- A short mast on the deck of a survey boat. It holds a radio aerial inside and a navigation lamp on top.
- Datum: floor of the socket in the mast's foot, z up.
- The socket is 32.3 mm wide and 60 mm deep.
- The aerial stands on the socket's floor. Its base is a cup 27.4 mm across and 24 mm high, and its 8 mm element ends at z = 380.
- The lamp weighs 45 g and is 75 mm tall. It has a plug 27.4 mm across and 14 mm long, and its lead runs down inside the mast.
- Nothing may stand higher than z = 640.
- Radio at 868 MHz and 2.4 GHz must pass through the wall.
- Load: wind, the boat's motion and the lamp. Sun and salt spray.
- Twenty are needed each year.

Metal would screen the aerial, so the mast is plastic: stock PVC tube, 32 mm outside with a 2.4 mm wall, which suits the socket.

The length follows from what is inside. The element ends at 380 mm and the lamp's plug takes the top 14 mm. At 421 mm the mast leaves 27 mm between them, where the lamp's lead can turn. With the lamp on, the top stands at 496 mm, well under the limit.

Stock tube varies in bore, and at its nominal 27.2 mm it is too tight for the 27.4 mm plugs. So both ends are bored to 27.6 mm, 26 mm deep, which takes the aerial's cup and leaves a 2.2 mm wall. Both ends are alike, so the tube cannot be fitted the wrong way up. Sawing and boring are all the work there is, and the joints are glued.

The part in OpenSCAD (millimetres):

```openscad
// Fore mast.

$fn = 96;

SPINE_TOP = 96;
SQUEEZED = 2.1;
COVER_T = 2.5;
COVER_TOP = SPINE_TOP + SQUEEZED + COVER_T;
MAST_TOP = 665;
MAST_D = 32;
MAST_WALL = 2.4;
MAST_BORE = 27.6;
MAST_BORED = 26;
FOOT_HIGH = 126;
FOOT_SOCKET = 60;
LAMP_BASE = 22;
LAMP_LENS = 53;
STEEL_T = 2;
FOOT_Z = COVER_TOP + STEEL_T;
MAST_Z = FOOT_Z + FOOT_HIGH - FOOT_SOCKET;

module tube(d, bore, length) {
    linear_extrude(length)
        difference() {
            circle(d = d);
            circle(d = bore);
        }
}

FORE_MAST = round(MAST_TOP - LAMP_BASE - LAMP_LENS - MAST_Z);

difference() {
    tube(MAST_D, MAST_D - 2 * MAST_WALL, FORE_MAST);
    for (z = [0, FORE_MAST])
        translate([0, 0, z])
            cylinder(d = MAST_BORE, h = 2 * MAST_BORED, center = true);
}
```
